Design the long shaft that carries the drive for a robot's tool flange through the forearm, inside a hollow shaft that turns independently.

Distances are from the cross pin at the rear, positive towards the wrist:
- drive gear, 12 mm bore, held by a 3 mm spring pin at 0;
- ball bearing, 12 mm bore, centred at 20.5;
- lip seal for 12 mm, 241.5 to 246.5;
- drawn-cup needle bearing for 12 mm, with no inner ring, 246.5 to 260.5;
- ball bearing, 12 mm bore, 612 to 617;
- splined socket, pressed on from 623 to 641, bore 11.97 mm;
- the wrist's own shaft begins at 647, and a wall stands 7 mm behind the pin.

The shaft goes in from the rear, wrist end first, through the seal. It turns at up to 4,580 rpm with 5.7 Nm at peak. We need 300 a year.

The needles run straight on this shaft, so its surface must be hard and ground. Hardened 12 mm shaft steel is sold that way. The part is sawn from it, 648 mm long, and needs no turning.

The longest span, between needle and front bearing, is 361 mm. The bar whirls at π² / 0.361² × 5,150 × 0.003 = 1,170 rad/s, about 11,000 rpm, more than twice its running speed.

A 3 mm hole, 5 mm from the rear end, takes the spring pin. It is only drilled, since a spring pin needs no reaming. At peak torque it carries 5.7 / 0.006 = 950 N, split over two shear planes.

The front end has a shallow cone, 0.45 mm deep and 1.25 mm long, which is ground on. That is small for a lip seal, so a tapered bullet goes ahead of the shaft at assembly. The rear has a plain 0.5 mm chamfer. The shaft ends 2 mm beyond the pressed socket and 4 mm short of the wrist's shaft.

CAD program (CadQuery, mm):

```python
"""Inner shaft, along z, which points towards the wrist. The origin is the wrist's centre, so the cross pin, the brief's zero, lies at z = -824."""

import cadquery as cq

FOREARM = 624
WRIST_BACK = -89
WHEEL6_PIN = 15
BOSS_Z = -160
SHAFT_D = 12
WHEEL6_Z = BOSS_Z - 25
SPLINE_L = 17
SPLINE_Z = {5: WRIST_BACK - 54, 6: WRIST_BACK - 54 - SPLINE_L}  # the front end of each male spline
SOCKET_GRIP = 18
SOCKET6_END = SPLINE_Z[6] - SPLINE_L - 6 - SOCKET_GRIP
INNER_SHAFT = (WHEEL6_Z - 20 - FOREARM, SOCKET6_END + SOCKET_GRIP + 2)
END_CHAMFER = (0.5, 0.5)
INNER_CONE = (0.45, 1.25)  # as deep as the grinder cuts; a tapered bullet goes ahead of it through its seal, on the bench


def make_inner_shaft():
    r, (z0, z1) = SHAFT_D / 2, INNER_SHAFT
    rear, front = END_CHAMFER, INNER_CONE
    bar = (
        cq.Workplane("XZ")
        .polyline([(0, z0), (r - rear[0], z0), (r, z0 + rear[1]), (r, z1 - front[1]), (r - front[0], z1), (0, z1)])
        .close()
        .revolve(360, (0, 0, 0), (0, 1, 0))
    )
    # drilled only, for a spring pin
    pin_hole = (
        cq.Workplane("XZ", origin=(0, 0, WHEEL6_Z - WHEEL6_PIN - FOREARM))
        .circle(3 / 2)
        .extrude(SHAFT_D, both=True)
    )
    return bar.cut(pin_hole)


result = make_inner_shaft()
```
